Twelve arc magnets form the six poles of a servo motor's rotor, and this piece carries them on the shaft and closes their magnetic circuit. Count from the front end of the magnets. They lie in two rows, each 20 mm long, with an inner radius of 21.5 mm. The shaft's seat is ground to 22 mm r5 and starts at a 26 mm collar, 2.5 mm in front of the datum; it ends 44 mm behind it. A balancing disc, 2 mm thick with a 26.2 mm bore, must be centred at each end of the magnets. Peak torque is 10.4 N m, at up to 3,000 rpm. We need 5,000 a year.

The magnets turn with the core, so the main flux in it hardly changes and solid steel will do; there is no need for stacked sheets. It is turned from C45 bar. Bore, outside and rear hub are cut in one chucking, which keeps the 43 mm magnet seat true to the shaft.

An H6 bore on the r5 seat is 0.015 to 0.037 mm tight. At the loosest that gives about 53 MPa of pressure and holds some 200 N m at a friction of 0.12, far above the peak, so no key is needed. At 250 °C the bore opens by 0.06 mm and the core slides on up to the collar.

A hub of 26 mm at each end centres a disc with 0.1 mm of play all round. The hubs are 2.5 mm long, a little more than the discs, so the front hub meets the collar and the disc stays free of it.

CAD program (CadQuery, mm):

```python
"""Rotor core."""

import cadquery as cq

LEAD_IN = 0.5  # chamfer at both ends of the bore and of the magnet seat
SHEETS = 80
SHEET_T = 0.5
STACK = SHEETS * SHEET_T
COLLAR_D = 26
CORE_BORE = 22
CORE_D = 43
CORE_HUB_D, CORE_HUB_L = COLLAR_D, 2.5  # at both ends of the core, a little longer than the disc that it centres is thick

CORE_END = [(CORE_HUB_D / 2 - 0.3, -CORE_HUB_L), (CORE_HUB_D / 2, 0.3 - CORE_HUB_L), (CORE_HUB_D / 2, 0), (CORE_D / 2 - LEAD_IN, 0), (CORE_D / 2, LEAD_IN)]
CORE_MOUTH = [(CORE_BORE / 2 + LEAD_IN, -CORE_HUB_L), (CORE_BORE / 2, LEAD_IN - CORE_HUB_L)]

front = CORE_MOUTH[::-1] + CORE_END
core = (
    cq.Workplane("XZ")
    .polyline(front + [(r, STACK - z) for r, z in reversed(front)])
    .close()
    .revolve(360, (0, 0, 0), (0, 1, 0))
)

result = core
```
